- Closes the left side and back of a small box of air valves on a bench robot. It comes off to the left for service, while the box stays on the machine.
- Datum: middle of the box front's top edge; x to the right, y to the rear, z up.
- The box is 92 wide, 213 high and 125 deep, in 1.52 mm sheet. Its front, top, bottom and right side are there already.
- Inner faces: front y = 1.52, top z = −1.52, bottom z = −211.48, right side x = 44.48.
- Screw holes, 3.4 mm, in top and bottom at (x, y) = (−35, 42) and (−35, 104).
- Nuts of air fittings inside come as far left as x = −24.5.
- No load but handling; indoor dust.
- Make 300 a year.

Two faces and two lips make one folded blank, so the lid is laser-cut from 1.52 mm 5052-H32, which folds to a 1.6 mm inside radius without cracking, and is then powder coated.

The side lies at x = −46 and starts 0.3 mm behind the box's front sheet. The back is folded from it and reaches to x = 44.08, 0.4 mm short of the right side, so it doesn't scrape the paint there.

A lip at top and bottom lies 0.3 mm inside the box's sheet, its outer face at z = −1.82 and −211.18. If the lips filled the whole 209.96 mm inside the box, four coats of paint of about 0.08 mm each would make the lid some 0.3 mm too tall, and it would scrape or jam. At 209.36 mm over the lips, about 0.3 mm is left to slide, which the screws draw up. Each lip reaches 18 mm in, to x = −28, which clears the nearest nut by 3.5 mm. Sheet this thin holds no useful M3 thread, so four 4.2 mm holes in the lips take press-in nuts. The screws then go in from above and below, and nothing loose can drop among the valves.

CAD program (build123d, mm):

```python
"""Air lid."""

from build123d import *

SHEET, BEND_R = 1.52, 1.6
FOLD = SHEET + BEND_R
CLINCH_HOLE = 4.2
UP = (0, 0, 1)
DOWN = (0, 0, -1)
RIGHT = (1, 0, 0)
BACK = (0, 1, 0)
AIR_HALF, AIR_H, AIR_D = 46, 213, 125
AIR_LID_HOLES = [(-35, 42), (-35, 104)]
LIP_PLAY = 0.3  # between each lip and the box, for the paint and to slide


def seat(point, out):
    """A place on a face, with its z pointing out of the work."""
    return Location(Plane(point, z_dir=out))


def on_z(points, z):
    return [(x, y, z) for x, y in points]


def block(x, y, z, mode=Mode.ADD):
    """A box between two values of x, y and z."""
    with Locations(tuple(sum(span) / 2 for span in (x, y, z))):
        Box(*(abs(b - a) for a, b in (x, y, z)), mode=mode)


def outline(points, plane=Plane.XY):
    """A sketch through corners (x, y) or (x, y, radius)."""
    with BuildSketch() as sketch:
        with BuildLine():
            Polyline([p[:2] for p in points], close=True)
        make_face()
        for x, y, radius in (p for p in points if len(p) == 3):
            fillet(sketch.vertices().sort_by_distance((x, y, 0))[0], radius)
    face = sketch.face()
    return plane * (face if face.normal_at().Z > 0 else -face)


def turned(profile):
    """A solid of revolution about z from (diameter, z) corners."""
    with BuildPart() as part:
        revolve(outline([(d / 2, z) for d, z in profile], Plane.XZ), Axis.Z)
    return part.part


def put(solid, points, out=UP, mode=Mode.ADD):
    with Locations([seat(p, out) for p in points]):
        add(solid, mode=mode)


def holes(profile, points, out):
    """Holes of a (diameter, depth) profile, sunk from the points against the direction out."""
    put(turned([(0, 0), *((d, -depth) for d, depth in profile)]), points, out, Mode.SUBTRACT)


def drill(d, depth, points, out=UP):
    holes([(d, 0), (d, depth), (0, depth)], points, out)


def fold(corner, toward, up, width, reach):
    """A right-angle flange in sheet. corner: the middle of its outer corner line, which the flat runs toward."""
    with BuildSketch(Plane(corner, x_dir=toward, z_dir=Vector(toward).cross(Vector(up))), mode=Mode.PRIVATE) as section:
        with Locations((-FOLD, FOLD)):
            Circle(FOLD)
            Circle(BEND_R, mode=Mode.SUBTRACT)
            Rectangle(FOLD, FOLD, align=(Align.MIN, Align.MAX), mode=Mode.INTERSECT)
        with Locations((0, FOLD)):
            Rectangle(SHEET, reach - FOLD, align=(Align.MAX, Align.MIN))
    extrude(section.sketch, width / 2, both=True)


top, front, lips = -SHEET - LIP_PLAY, SHEET + 0.3, (20, AIR_D - 10)
bottom = -AIR_H - top
with BuildPart() as lid:
    block((-AIR_HALF, SHEET - AIR_HALF), (front, AIR_D - FOLD), (bottom + FOLD, top - FOLD))
    for z, toward in ((top, UP), (bottom, DOWN)):
        fold((-AIR_HALF, sum(lips) / 2, z), toward, RIGHT, lips[1] - lips[0], 18)
        drill(CLINCH_HOLE, SHEET, on_z(AIR_LID_HOLES, z), toward)
    fold((-AIR_HALF, AIR_D, -AIR_H / 2), BACK, RIGHT, top - bottom - 2 * FOLD, 2 * AIR_HALF - SHEET - 0.4)

result = lid.part
```
